- Top bridge of a humanoid robot's trunk, between chest plate and back plate. It carries the neck, and a handle by which the whole robot can be lifted.
- Datum: the neck's yaw axis and the plate's upper face; x backward.
- Chest plate's inner face at x = -54, back plate's at x = 72. Each takes two M4 screws at y = ±18, 4 mm below the datum face.
- Neck actuator: stands on top, 50 mm across, four M3 threads on a 38 mm circle. Its plug enters from below at the centre.
- Handle: four M5 screws from above at x = 32 and 54, y = ±20.5. It pulls up with 800 N at x = 159.5.
- Neck collar: two M3 screws from above at x = 52, y = ±8.
- 100 a year.

Lifting by the handle sizes this part; the head weighs next to nothing beside it. The pull acts 87.5 mm behind the back plate, so the chest end is pressed the other way with 800 × 87.5/126 = 556 N.

Bending is greatest at the handle's front screws, 86 mm from the chest plate: 48 N m. A plate 54 mm wide and 8 mm thick, less two 5 mm holes, sees about 100 MPa there. 7075-T6 takes that with a wide margin. The 8 mm also gives the M4 threads in the end faces 2 mm of metal above and below.

The 54 mm width covers the actuator and the handle's feet. A 24 mm hole in the middle lets the neck's plug through, inside the actuator's screw circle.

The plate is milled, and the threads in its ends are drilled in a jig. The handle and the collar screw straight into threads in it, so neither needs nuts inside the trunk.

The part in FreeCAD (millimetres):

```python
"""Neck plate, drawn in the robot's coordinates: the brief's datum, the neck's yaw axis and the upper face, lies at x = 28, y = 0, z = 1318."""

import math
import FreeCAD as App
import Part
from FreeCAD import Vector

NECK_X = 28


def sin(degrees):
    return math.sin(math.radians(degrees))


def cos(degrees):
    return math.cos(math.radians(degrees))


AXIS = {"x": Vector(1, 0, 0), "z": Vector(0, 0, 1)}
FAR = 2000
PITCH = {2: 0.4, 2.5: 0.45, 3: 0.5, 4: 0.7, 5: 0.8, 6: 1, 8: 1.25, 10: 1.5}
CLEAR = {2: 2.4, 2.5: 2.9, 3: 3.4, 4: 4.5, 5: 5.5, 6: 6.6}


def spot(axis, point, level):
    """The point in space at that level along the axis."""
    u, v = point
    return Vector(level, u, v) if axis == "x" else Vector(u, v, level)


def polar(radius, degrees, centre=(0, 0)):
    return (centre[0] + radius * cos(degrees), centre[1] + radius * sin(degrees))


def circle_of(diameter, count, first=None, centre=(0, 0)):
    """A bolt circle; unless told, its first hole lies half a step off the first axis."""
    return [polar(diameter / 2, (180 / count if first is None else first) + 360 * k / count, centre) for k in range(count)]


def oblong(u0, u1, v0, v1, r, low, high):
    """A plate between two levels along z, its upright edges rounded."""
    box = Part.makeBox(u1 - u0, v1 - v0, high - low, Vector(u0, v0, low))
    upright = [e for e in box.Edges if e.BoundBox.ZLength > (high - low) / 2]
    return box.makeFillet(r, upright)


def rods(axis, points, d, a, b):
    return [Part.makeCylinder(d / 2, abs(b - a), spot(axis, p, min(a, b)), AXIS[axis]) for p in points]


def holes(shape, axis, points, d, a=-FAR, b=FAR):
    return shape.cut(rods(axis, points, d, a, b))


def tapped(shape, axis, points, m, face, depth):
    """Blind threads, drilled three pitches deeper; depth has the sign of their direction."""
    shape = holes(shape, axis, points, m, face, face + depth)
    return holes(shape, axis, points, round((m - PITCH[m]) * 20) / 20, face, face + depth + math.copysign(3 * PITCH[m], depth))


SERVO = {"case_circle": 38, "m": 3}
TORSO_FRONT = -26
TORSO_BACK = 100
NECK_SEAT = 1318
NECK_BOLTS = [(y, NECK_SEAT - 4) for y in (-18, 18)]
COLLAR_POSTS = [(80, -8), (80, 8)]
HANDLE_LEGS = (14, 27)
HANDLE_BOLTS = [(x, way * sum(HANDLE_LEGS) / 2) for x in (60, 82) for way in (-1, 1)]

plate = oblong(TORSO_FRONT, TORSO_BACK, -27, 27, 2, NECK_SEAT - 8, NECK_SEAT)
plate = holes(plate, "z", circle_of(SERVO["case_circle"], 4, centre=(NECK_X, 0)), CLEAR[SERVO["m"]])
plate = holes(plate, "z", COLLAR_POSTS, 3)
plate = holes(plate, "z", HANDLE_BOLTS, 5)
plate = holes(plate, "z", [(NECK_X, 0)], 24)
plate = tapped(plate, "x", NECK_BOLTS, 4, TORSO_FRONT, 9)
plate = tapped(plate, "x", NECK_BOLTS, 4, TORSO_BACK, -9)

result = plate.removeSplitter()
Part.show(result)
```
